- Job: keep a toothed belt from dropping off a pulley whose axis is upright, in the base of a robot arm.
- Pulley: 48 teeth, Ø75.3 over the tips. Its lower end has a Ø62 step that stands 1 mm past the teeth, and six M4 screws come up through it on a Ø52 circle. They run on into the shaft above.
- Belt: 15 mm wide; its back runs at Ø78.7.
- A cable sleeve of Ø40.8 passes through the middle and turns at another speed.
- Speed about 2,000 rpm. Load: the belt's 23 g and its slight side thrust.
- Dry, closed room. 300 a year.

With the pulley's axis upright, the belt rests on whatever closes the lower end, so this piece must reach past the belt's back. At Ø82 it stands 1.7 mm beyond it all round.

The load is tiny, and a flat ring is enough: 2 mm 5052 sheet, laser-cut with all its holes and deburred. A flange turned on the pulley itself would close the end from which the teeth are cut, as the pulley's own upper flange already closes the other.

The six Ø4.5 holes share the pulley's own screws, so the cap needs no fastening of its own. It seats on the Ø62 step, which leaves 16 mm between flanges for the 15 mm belt. The Ø44 centre hole clears the cable sleeve by 1.6 mm.

The model, in CadQuery:

```python
"""J1 pulley cap. The lower flange, which carries the belt."""

import cadquery as cq

CLEAR = {3: 3.4, 4: 4.5, 5: 5.5, 6: 6.6, 8: 9}

J1_FLANGE = 82
J1_BORE = 44
J1_SHAFT_CIRCLE = 52
J1_CAP = 2

result = (
    cq.Workplane("XY")
    .circle(J1_FLANGE / 2)
    .circle(J1_BORE / 2)
    .extrude(J1_CAP)
    .faces(">Z")
    .workplane(origin=(0, 0, J1_CAP))
    .polarArray(J1_SHAFT_CIRCLE / 2, 0, 360, 6)
    .hole(CLEAR[4])
)
```
